Design the bracket that holds the top hinge pin of a fridge door. The pin is a separate part, 14.95 in diameter, with a 10 mm spigot on top that you weld in. Its shoulder sits 4 above the door's top edge, its end 12 below.

Heights are from that edge, depths from the hinge axis. The cabinet's steel face is 59 behind the axis. It has two M6 threads in a vertical line straight behind the axis, at heights of 25 and 91. A fascia covers them later; its underside is at 12, with a notch 38 wide and reaching 10 in front of the cabinet's face for your part to pass. The door's front is 24 ahead of the axis, and nothing should show beyond it.

The lower hinge carries the weight. The 23 kg door, with its centre 328 from the axis and its bearings 1680 apart, pulls this pin sideways with 226 x 328 / 1680 = 44 N, in whichever direction the door points. The fitter has to be able to square the door. Quantity: 2,000 a year.

There are only 12 mm between door and fascia, but plenty of height behind the fascia. An angle bracket uses both: a level leg for the pin and an upright leg for the screws. It is laser cut from 4 mm S235 and bent once, with an inside radius of 4. After the pin is welded in, it is zinc plated.

The level leg fills heights 4 to 8, so it clears the fascia by 4. It ends 16 ahead of the axis, 8 behind the door's front, so it doesn't stick out, though it can be seen in the gap. The pin's spigot has a hole of 10.2.

The screw holes are level slots, 9.6 x 6.6, which let the pin move about 1.8 to each side. That raises or lowers the door's free edge by about 0.7. At 34 wide, the bracket still clears its 38 mm notch when moved fully over.

With the door open, 44 N pulls forward at most 37 below the lower screw. Across the slot that gives 44 x 37 / (24.4 x 4² / 6) = 25 MPa, against 235.

The model, in CadQuery:

```python
"""Upper bracket. The hinge axis is at x = y = 0, and y points to the cabinet; z = 0 is the bracket's underside, 4 above the door's top edge."""

import cadquery as cq

D = 867
FRONT = -D / 2
FACE = FRONT + 83  # the cabinet's front, on which the gasket seals
NUT_PITCH = 66
DOOR_H = 1681
Z_DOOR = 997.5
DOOR_TOP = Z_DOOR + DOOR_H / 2
HINGE_Y = FRONT + 24
BRACKET_T, BRACKET_W = 4, 34
SPIGOT_D = 10
BUSH_FLANGE = 1
UPPER_BRACKET_Z = DOOR_TOP + BUSH_FLANGE + 3
UPPER_SCREWS = [(0, 1896 - UPPER_BRACKET_Z + z) for z in (-NUT_PITCH / 2, NUT_PITCH / 2)]

y = FACE - HINGE_Y

# Sheet folded with inside radius BRACKET_T
result = (
    cq.Workplane("YZ")
    .polyline([
        (-16, 0), (y, 0), (y, 100),
        (y - BRACKET_T, 100), (y - BRACKET_T, BRACKET_T), (-16, BRACKET_T),
    ])
    .close()
    .extrude(BRACKET_W / 2, both=True)
    .edges(cq.selectors.NearestToPointSelector((0, y - BRACKET_T, BRACKET_T)))
    .fillet(BRACKET_T)
    .edges(">Y and <Z")
    .fillet(2 * BRACKET_T)
)

result = (
    result
    .copyWorkplane(cq.Workplane("XZ", origin=(0, y, 0)))
    .pushPoints(UPPER_SCREWS)
    .slot2D(3 + 6.6, 6.6)  # to square the door
    .cutBlind(BRACKET_T)
    .copyWorkplane(cq.Workplane("XY"))
    .circle(SPIGOT_D / 2 + 0.1)
    .cutBlind(BRACKET_T)
)
```
